- The stiff keel of an artificial right foot: it carries the wearer from heel strike to push-off.
- Datum: floor below the ankle axis; x toward the other leg, y to the rear, z up.
- Ankle bracket above: flat base at z 18, from y -35 to 26 and x -34 to 12, with two M6 threads at x -16, y ±12.
- Cushioning below takes the first 8 mm above the floor.
- Load: 1,100 N on the forefoot, 140 mm ahead of the ankle, at every step; the same weight on the heel.
- The foot rolls over its ball, 110 mm ahead of the ankle.
- Room: a foot outline of 300 x 100 mm, cushioning included.
- Ten a year, for dry floors.

Bending decides the thickness. At the bracket's front edge the load has 105 mm of lever: 116 N m on a section 58 mm wide and 10 thick gives about 120 MPa. At the ball 30 mm of lever is left, and 5 mm of thickness over 70 mm width gives about 113 MPa. So the plate tapers between the two, and no metal is carried where it isn't stressed. The heel ends at about 5.6 mm.

Milled 7075 suits ten a year; a laminate would need a mould and a ply plan for the same taper. From the ball forward the plate curves up, its underside on a 392 mm radius, so the foot rolls instead of tipping over an edge. Two M6 screws come from below in countersinks, which leaves the underside flat for bonding. The outline is 259 x 75 mm, inside the limit with room for cushioning round it. Black anodising protects it.

The model, in build123d:

```python
"""Foot plate."""

from math import asin, atan2, cos, degrees, dist, hypot, pi, radians, sin
from types import SimpleNamespace as Sizes
from build123d import *

ANKLE_HEIGHT = 62
TOES_UP = 2
ANKLE_RANGE = (-45, 25)  # toes down, toes up
SLIP = 0.04
CLEAR = {2: 2.2, 2.5: 2.9, 3: 3.4, 4: 4.5, 5: 5.5, 6: 6.6}
SINK = 2.24  # ISO 10642 head, in diameters
HOUSING_T = 13
JOINT_T = 4
COVER_T = 20
FORK_GAP = 0.5
MOTOR_SLIDE = (-0.5, 4)
BELT = Sizes(pitch=2, width=12, z=2.1, line=0.254, back=0.5, seat=0.6, depth=0.76)  # 2MGT
SINGLE = Sizes(pitch=6.35, roller=3.3, plate_h=5.8, plate_t=1, inside=3.2, pin=9, tooth=2.8, z=-6, rows=[0])
TWIN = Sizes(**{**vars(SINGLE), "z": 8.25, "rows": [-4.75, 4.75]})  # 0.5 beside each chain's pins, for its side play
SMALL_BEARING = Sizes(bore=8, tight=0.009, d=16, w=5, ring=10.6)  # 688: 0.6 kN at most, static rating 0.7
LARGE_BEARING = Sizes(bore=12, tight=0.01, d=24, w=6, ring=15.8)  # 6901, full complement: 1.8 kN of 2.3
OUTPUT_BEARING = Sizes(bore=17, tight=0.01, d=30, w=7, ring=21.2)  # 6903, full complement: 3.5 kN of 3.8
RING_T = 2
NEW_CHAIN = 25  # degrees from the slack end, which leaves each chain 1.2 % of stretch
SMALL_CARRIER = Sizes(flange=32, body=29, nose=18, screw_r=11, throw=2, bearing=SMALL_BEARING, faces=(-HOUSING_T - RING_T, COVER_T + RING_T))
LARGE_CARRIER = Sizes(flange=38, body=35, nose=26, screw_r=15, throw=1, bearing=LARGE_BEARING, faces=(-HOUSING_T, COVER_T + RING_T))


def polar(r, angle, about=(0, 0)):
    return about[0] + r * cos(radians(angle)), about[1] + r * sin(radians(angle))


def pitch_radius(kind, teeth):
    return kind.pitch * teeth / (2 * pi) if kind is BELT else kind.pitch / (2 * sin(pi / teeth))


class Stage:
    """A belt or chain of so many pitches round a wheel at `at` and a pinion that lies toward `heading`.
    `turn` is the direction of one of the wheel's tooth gaps."""

    def __init__(self, kind, wheel, pinion, pitches, heading, at, turn):
        self.kind, self.wheel, self.pinion, self.pitches = kind, wheel, pinion, pitches
        self.heading, self.at, self.turn, self.ratio = heading, at, turn, wheel / pinion
        self.big, self.small = pitch_radius(kind, wheel), pitch_radius(kind, pinion)
        self.span = 2 * self.big
        for _ in range(30):
            self.leaves = 90 - degrees(asin((self.big - self.small) / self.span))
            self.on_wheel, self.on_pinion = wheel * (1 - self.leaves / 180), pinion * self.leaves / 180
            self.free = (pitches - self.on_wheel - self.on_pinion) / 2
            self.span = hypot(self.free * kind.pitch, self.big - self.small)
        self.start = (turn - heading - self.leaves) * wheel / 360 % 1
        self.pinion_at = polar(self.span, heading, at)
        self.pinion_turn = heading - self.leaves + (self.start - self.on_wheel - self.free) % 1 * 360 / pinion

    def next(self, *sizes):
        return Stage(*sizes, self.pinion_at, self.pinion_turn)

    def station(self, k, inward=0):
        """The middle of roller or tooth k, with the wheel at the origin and the pinion on +X."""
        on_wheel = lambda a: Vector(polar(self.big - inward, a))
        on_pinion = lambda a: Vector(polar(self.small - inward, a, (self.span, 0)))
        t, a = (self.start + k) % self.pitches, self.leaves
        if t < self.on_wheel:
            return on_wheel(a + t * 360 / self.wheel)
        if (t := t - self.on_wheel) < self.free:
            return on_wheel(-a) + (on_pinion(-a) - on_wheel(-a)) * t / self.free
        if (t := t - self.free) < self.on_pinion:
            return on_pinion(t * 360 / self.pinion - a)
        return on_pinion(a) + (on_wheel(a) - on_pinion(a)) * (t - self.on_pinion) / self.free


def gearing(turn, hand, output, middle, belt):
    """Three stages, each as wheel teeth, pinion teeth, pitches and heading, from the joint back to the motor.
    The carriers tighten their chains anticlockwise (hand 1) or clockwise (-1)."""
    output = Stage(TWIN, *output, (0, 0), turn)
    middle = output.next(SINGLE, *middle)
    belt = middle.next(BELT, *belt)
    carriers = [(c, polar(c.throw, stage.heading + hand * NEW_CHAIN, stage.pinion_at), stage.heading + hand * NEW_CHAIN + 180)
                for c, stage in ((SMALL_CARRIER, middle), (LARGE_CARRIER, output))]  # size, seat, direction of the throw
    return Sizes(turn=turn, output=output, middle=middle, belt=belt, ratio=output.ratio * middle.ratio * belt.ratio,
                 second=output.pinion_at, first=middle.pinion_at, motor=belt.pinion_at, carriers=carriers,
                 first_seat=carriers[0][1], second_seat=carriers[1][1], barrel=polar(sum(MOTOR_SLIDE) / 2, belt.heading, belt.pinion_at))


def raked(x, y, *more):
    """A place beside the ankle's spring, in the shank's frame."""
    return *polar(x, -LEAF_RAKE, polar(y, 90 - LEAF_RAKE)), *more


ANKLE_GEARS = gearing(-TOES_UP, -1, (34, 8, 46, 90), (32, 8, 40, 80), (120, 18, 140, 113))  # 113.3 to 1
LEAF_RAKE = 11
LEAF = Sizes(x=(6.5, 30.5), y=(19.5, 157), z=(-33.5, -13.5), root=63, screw_y=151, screw_l=30, hole=5, washer=(4.2, 9, 1), swing=18)
SADDLE = Sizes(t=2.5, w=16, y=(68, 80))  # clear of the fulcrum's root; it spreads 8.9 kN: 46 MPa across the fibres
FULCRUM_Y = 78
FULCRUM_R = 25
LUG_X = 43
LUG_Y = (59, 94)
FULCRUM = [*[raked(LUG_X - 3, y, 3) for y in LUG_Y], raked(LEAF.x[1] + SADDLE.t + FULCRUM_R, FULCRUM_Y, FULCRUM_R)]
ANKLE = Sizes(
    **vars(ANKLE_GEARS), name="Ankle", height=0,
    outline=[(0, 0, 40), (77, 30, -39), (-11, 92, 60), (54.5, 168, 6), (38.5, 196, -22), (*ANKLE_GEARS.barrel, 24.5),
             (-35, 221, 7), (-17, 200, 26), (-110, 148, -75.5), (-2, 80, 44), (-62, 36, -27)],
    cover_room=[(0, 0, 37.9), (33, 39, -5.5), (*ANKLE_GEARS.second, 38), (44, 96, -5.5), (*ANKLE_GEARS.first, 40.2),
                (12, 136, 39.8), (38.5, 196, -24.3), (*ANKLE_GEARS.barrel, 17), (-31.5, 158, -3.8), (-20, 130, 12),
                (-35, 106, -5.5), (-14, 76, 29), (-30.5, 38, -3.3)],
    housing_room=[(*ANKLE_GEARS.second_seat, 37), (*ANKLE_GEARS.first_seat, 17), (14, 156, 8), (-19, 160, 7), (-22, 128, 10),
                  (-35, 106, -5)],
    screws=[(33, 39), (44, 96), (55.5, 168), (-31.5, 158), (-35, 106), (-30.5, 38)], link_screw=(-35, 205),
    dowel=(36, 46), link_pin=(-24.5, 215),
    feet=[(-17, 36), (5, 169)],  # electronics case
    tongue_t=9.5, tongue_screws=[(44.5, 166), (43, 144)],
    fork_turn=0, fork_floor=34, fork_blend=4, cheek=[(-1, -0.5, 19.5), raked(10.9, 21, -5), (6.5, 42.5, 5), (-22, 42.5, 5)],
    fork_width=24,  # room for the spring's roller
    cheek_t=8.5, journal=OUTPUT_BEARING.bore - SLIP, ball_bearings=(3,),
    boss_d=17, post_angle=90, windows=(186, 5), swing=(-ANKLE_RANGE[1], -ANKLE_RANGE[0]))
ANKLE.plate = [*ANKLE.outline[:2], (50, 33, -12), *FULCRUM[:2], raked(60.5, 122, -31), *ANKLE.outline[3:]]
ANKLE.rounded = [*ANKLE.plate[:2], (43.1, 31, -5.1), *[(x, y, 6.5) for x, y, r in FULCRUM[:2]], raked(37.8, 109.4, -5.1), *ANKLE.plate[5:]]
SENSOR = Sizes(block=[(21.5, 193.5, 3), (38.5, 196, 20), (54.5, 179, 3), (54.5, 193.5, 3)], z=(-12.5, 15.5), post_z=12.5, post_root=2)
SENSOR_FRONT, SENSOR_REAR = [(13.5, 212, 3.5), SENSOR.block[1], (34, 173.3, -3)], [(54.5, 172.9, -3), *SENSOR.block[2:], (36, 200.5, -4)]
SENSOR.posts = [(28.5, 215.5, 3.5), (13.5, 220, 3.5), *SENSOR_FRONT, (40.5, 169.5, 3.5), (48, 161, 3.5), *SENSOR_REAR]
SENSOR.tongues = [(28.5, 236, 3.5), (13.5, 236, 3.5), *SENSOR_FRONT, (35.5, 158, 3.5), (35.5, 139.5, 3.5), (48, 139.5, 3.5), *SENSOR_REAR]
ANKLE.land = [*SENSOR.tongues[5:8], (48, 169, 3.5), (40.5, 169, 3.5)]
BRACKET = Sizes(hub_r=16, sole=-44, base_t=3, side_blend=10, screws=(-12, 12),
                base=[(-12, 11, 23), (3, 11, 23)])  # the base in plan: x to the rear, y outward
PLATE = [(-4, 49, 19), (6, 10, 45), (-158, -45, -120), (-3, -135, 49), (-22, -163, 28), (-3, -181, 10), (-60, -122, 83),
         (104, -55, -85), (-20, 15, 42)]
SOLE_T = 8
TOE_T = 5
HEEL_T = 5.5
BALL_Y, TOE_SPRING_R, PLATFORM = -110, 400, (-44, 32)


def loop(circles, grow=0):
    """The face inside a band that runs anticlockwise round circles (x, y, r), grown all round."""
    circles = [(x, y, r + grow) for x, y, r in circles]
    normals = [degrees(atan2(b[1] - a[1], b[0] - a[0]) + asin((a[2] - b[2]) / dist(a[:2], b[:2]))) - 90
               for a, b in zip(circles, circles[1:] + circles[:1])]
    with BuildSketch() as sketch:
        with BuildLine():
            for k, (x, y, r) in enumerate(circles):
                arrives, leaves, before = normals[k - 1], normals[k], circles[k - 1]
                sweep = (leaves - arrives) % 360 if r > 0 else -((arrives - leaves) % 360)
                Line(polar(before[2], arrives, before), polar(r, arrives, (x, y)))
                ThreePointArc(*[polar(r, arrives + sweep * f, (x, y)) for f in (0, 0.5, 1)])
        make_face()
    return sketch.sketch


def figure(points):
    with BuildSketch() as sketch:
        with BuildLine():
            Polyline(*points, close=True)
        make_face()
    return sketch.sketch


def slab(sketch, z0, z1, mode=Mode.ADD, plane=Plane.XY):
    """Extrudes a sketch between two heights over a plane."""
    extrude(plane.offset(z0) * sketch, amount=z1 - z0, dir=plane.z_dir, mode=mode)


def rod(d, z0, z1, at=((0, 0),), mode=Mode.ADD):
    with Locations(*[(x, y, (z0 + z1) / 2) for x, y in at]):
        Cylinder(d / 2, abs(z1 - z0), mode=mode)


def bore(d, z0, z1, at=((0, 0),), lead=0):
    """A hole from its mouth at z0 to z1, with a lead-in chamfer or countersink."""
    rod(d, z0, z1, at, Mode.SUBTRACT)
    if lead:
        with Locations(*[Location((x, y, z0), (180 * (z1 < z0), 0, 0)) for x, y in at]):
            Cone(d / 2 + lead, d / 2, lead, align=(Align.CENTER, Align.CENTER, Align.MIN), mode=Mode.SUBTRACT)


def countersunk(size, z0, z1, at):
    bore(CLEAR[size], z0, z1, at, (SINK * size - CLEAR[size]) / 2)


BRACKET_WEB = (-JOINT_T - ANKLE.fork_width + FORK_GAP, -JOINT_T - FORK_GAP)
PLATE_TOP = ANKLE_HEIGHT + BRACKET.sole
FOOT_SCREWS = [(sum(BRACKET_WEB) / 2, y) for y in BRACKET.screws]


def toe_band(low, high):
    """In the side view, a layer of the foot between two heights: flat behind the ball, curving up to the toe."""
    arc = lambda z: [polar(TOE_SPRING_R - z, a, (BALL_Y, TOE_SPRING_R)) for a in (270, 262, 254)]
    with BuildSketch() as sketch:
        with BuildLine():
            ThreePointArc(*arc(low))
            ThreePointArc(*arc(high))
            Line(arc(low)[-1], arc(high)[-1])
            Polyline(arc(low)[0], (100, low), (100, high), arc(high)[0])
        make_face()
    return sketch.sketch


HEEL_Y = PLATE[0][1] + PLATE[0][2] + 1
KEEL = [(BALL_Y, SOLE_T + TOE_T), (PLATFORM[0], PLATE_TOP), (PLATFORM[1], PLATE_TOP), (HEEL_Y, SOLE_T + HEEL_T)]

with BuildPart() as part:
    with BuildSketch(Plane.YZ):
        add(toe_band(SOLE_T, SOLE_T + TOE_T))
        add(figure([*KEEL, (HEEL_Y, SOLE_T + TOE_T)]))
    extrude(amount=70, both=True)
    slab(loop(PLATE), 0, 40, Mode.INTERSECT)
    countersunk(6, SOLE_T, PLATE_TOP, FOOT_SCREWS)

result = part.part
```
